Behind the main brush of a robot vacuum cleaner there is a gap to the floor, where air leaks in and dirt escapes. We want it closed by something that may drag over tiles and rugs.

Measure from the floor directly under the brush's axis. The guard under the brush has a window. The window's rear edge is an upright face 18 mm behind the axis, from 5 to 7 mm above the floor and straight for 150 mm. The part goes on that face. The brush turns about an axis 20 mm up and reaches 20.3 mm from it. The guard rides up and down with the brush, so the heights hold on uneven floors. 50,000 a year.

The part has to bend over joints and rug edges, so it is a plain strip of EPDM. A flat strip needs no mould: it is cut from sheet with a steel-rule die.

It is 7 mm high. The top 2 mm is glued to the guard's face, and the other 5 mm hangs down to the floor. At 148 mm long it stays on the straight part of the edge, with 1 mm to spare at each end.

The brush limits the thickness. With 1 mm of rubber, the strip's upper front edge lies 17 mm behind the axis and 13 mm below it, or 21.4 mm away, which clears the bristles by 1.1 mm. A strip 2.5 mm thick would touch them. The corners are rounded by 0.5 mm.

The model, in OpenSCAD:

```openscad
// Guard lip, drawn lying flat: x runs along it, y is up and z forward, away from the glued face.
//
// The origin is the middle of its rear face, 18 mm behind the brush's axis and 3.5 mm above the floor.

$fn = 96;

hood_z = 7;

lip = [148, hood_z, 1];
lip_r = 0.5;

module pad(w, h, r) {
    offset(r = r)
        square([w - 2 * r, h - 2 * r], center = true);
}

linear_extrude(height = lip[2])
    pad(lip[0], lip[1], lip_r);
```
